This part joins a spraying drone's tubular arm to its folding hinge. Datum: x runs outward along the tube's axis, z parallel to the hinge pin.

- Tube: carbon, 45 mm outside, starting at x = 15, with 22 mm cable holes at x = 42 and 5.5 mm bolt holes at x = 92, both on both z sides. A rubber bush lines one cable hole, and a rubber cap shuts the other.
- Hinge: 12 mm pin at x 28, y 46, in two flanged bushes of 14 mm outside diameter with 1 mm flanges. The fork's ears are 48.1 mm apart. As the arm folds, their corners sweep 15.5 mm from the pin's axis.
- Open stop: a screw in the fork at y = -27, ending at x = 14.4.
- Folded by 135°, the part rests on a fork face 13.5 mm from the pin's axis.
- Latch: a 10 mm thick hook turns on an 8 mm pin at x 50, y -47. Its 7 mm spring seats at x 70, y -25.5.
- Load: 480 N at x = 796, within 15° of z.
- Two arms in four use it upside down, with the cable always below.
- 4,000 a year, outdoors.

Lift bends this part by about 360 N m where the cable holes weaken it, so I want a solid aluminium forging. At 4,000 a year the dies pay.

The bore is 45.2 mm, which leaves 0.1 mm all round for epoxy, and it holds 95 mm of tube. A cross hole at x = 92 takes a bolt that backs up the bond. The wall is 4.4 mm. At the cable holes that gives roughly 90 MPa, without counting the bosses round them.

The hinge tongue is milled to 46 mm, so that two bush flanges fill the fork's gap with 0.1 mm to spare. Milling that stops at y = 31, 15 mm from the pin, is too short, because the ears sweep 15.5 mm. There they would pass the raw forging, 48 mm thick, with only 0.05 mm a side, which a forging can't hold. The cheeks are therefore milled down to y = 30, which clears the ears' sweep by 0.5 mm. A forged nose beside it meets the fork when the arm is folded. On the far side a 28 mm lug has a 10.6 mm slot for the hook and a 7.6 mm pocket for its spring.

Everything is symmetrical about the middle plane, with a cable hole and boss on both sides. One part therefore serves all four arms.

The model, in CadQuery:

```python
"""Root sleeve."""

import cadquery as cq

CLEAR = {3: 3.4, 4: 4.5, 5: 5.5, 6: 6.6}  # ISO 273 clearance holes
FORGE_DRAFT = 3
PORT_D = 22
FOLD = 135
SEAT_D = 70
FORK_FACE = 14
STOP_FACE_Y = (-38, 32.5)
PIN_AT = (28, 46)
BUSH_D = 14
TONGUE_R = 13
TONGUE_W = 46
TONGUE_ROOT = 30  # the cheeks are milled down to here, clear of the sweep of the fork's ears
HOOK_AT = (50, -47)
DOWEL_D = 8
LUG_W = 28
SLEEVE_FACE = FORK_FACE + 0.4
HOOK_SLOT = 10.6
HOOK_FLOOR = -30
SPRING_X = 70
SPRING_Y = (-25.5, -47.5)
SPRING_POCKET = 7.6
SLEEVE_END, SLEEVE_D, SLEEVE_BORE, SLEEVE_PAD, WIRE_X, CROSS_BOLT_X = 110, 54, 45.2, 28, 42, 92


def outline(*corners):
    """A polygon; a third number rounds that corner."""
    s = cq.Sketch().polygon([c[:2] for c in corners + corners[:1]])
    for x, y, radius in (c for c in corners if len(c) == 3):
        s = s.reset().vertices(cq.selectors.NearestToPointSelector((x, y, 0))).fillet(radius)
    return s.reset()


def forged(sketch, height):
    """A drafted rib on both sides of the parting plane z = 0."""
    half = cq.Workplane("XY").placeSketch(sketch).extrude(height / 2, taper=FORGE_DRAFT)
    return half.mirror("XY", union=True)


def turned(*corners):
    """Revolves (x, radius) corners about the X axis."""
    return cq.Workplane("XY").placeSketch(outline(*corners)).revolve(360, (0, 0, 0), (1, 0, 0))


def sleeve_forging():
    """Solid, with stock on the stop face and the tongue's cheeks."""
    (x, y), r, stop = PIN_AT, TONGUE_R, STOP_FACE_Y[1] - PIN_AT[1]
    nose = outline((0, 9), (-22, -5, 3), (-22, stop, 2), (0, stop))  # meets the fork when the arm is folded
    tongue = (
        outline((x - r, 5), (66, 5), (x + r, 31, 6), (x + r, y), (x - r, y))
        .push([PIN_AT])
        .circle(r)
        .reset()
        .clean()
    )
    drafted_ends = forged(
        outline((SLEEVE_FACE - 3, -50), (SLEEVE_END, -50), (SLEEVE_END, 50), (SLEEVE_FACE - 3, 50)), SEAT_D + 10
    )
    body = (
        turned(
            (0, 0),
            (SLEEVE_END + 5, 0),
            (SLEEVE_END + 5, SLEEVE_D / 2),
            (27, SLEEVE_D / 2, 4),
            (21, SEAT_D / 2, 2),
            (0, SEAT_D / 2),
        )
        .intersect(drafted_ends)
        .union(forged(tongue, TONGUE_W + 2))
        .union(forged(nose, 24).rotate((0, 0, 0), (0, 0, 1), -FOLD).translate((x, y, 0)))
        .union(forged(outline((36, -15), (41, -56, 8), (59, -56, 8), (80, -31, 3), (81, -15)), LUG_W))
    )
    for post_x, d in ((WIRE_X, 31), (CROSS_BOLT_X, 17)):
        post = cq.Workplane("XY", origin=(post_x, 0, 15)).circle(d / 2).extrude(SLEEVE_PAD - 15, taper=5)
        body = body.union(post).union(post.mirror("XY"))
    return body


bore = SLEEVE_BORE / 2
bore_cut = turned(
    (0, 0),
    (120, 0),
    (120, bore),
    (SLEEVE_FACE + 0.5, bore),
    (SLEEVE_FACE, bore + 0.5),
    (SLEEVE_FACE, 40),
    (0, 40),
)
cheek = cq.Workplane("XY", origin=(0, TONGUE_ROOT, TONGUE_W / 2)).box(
    70, 80 - TONGUE_ROOT, 30 - TONGUE_W / 2, centered=False
)
hook_slot = cq.Workplane("XY", origin=(28, -60, -HOOK_SLOT / 2)).box(
    62, HOOK_FLOOR + 60, HOOK_SLOT, centered=False
)
spring_pocket = (
    cq.Workplane("XZ", origin=(SPRING_X, SPRING_Y[0], 0)).circle(SPRING_POCKET / 2).extrude(40 + SPRING_Y[0])
)

result = (
    sleeve_forging()
    .cut(bore_cut)
    .cut(cheek)
    .cut(cheek.mirror("XY"))
    .cut(hook_slot)
    .cut(spring_pocket)
)
for at, d in ((PIN_AT, BUSH_D), (HOOK_AT, DOWEL_D), ((WIRE_X, 0), PORT_D), ((CROSS_BOLT_X, 0), CLEAR[5])):
    result = result.cut(cq.Workplane("XY", origin=(*at, -30)).circle(d / 2).extrude(60))
```
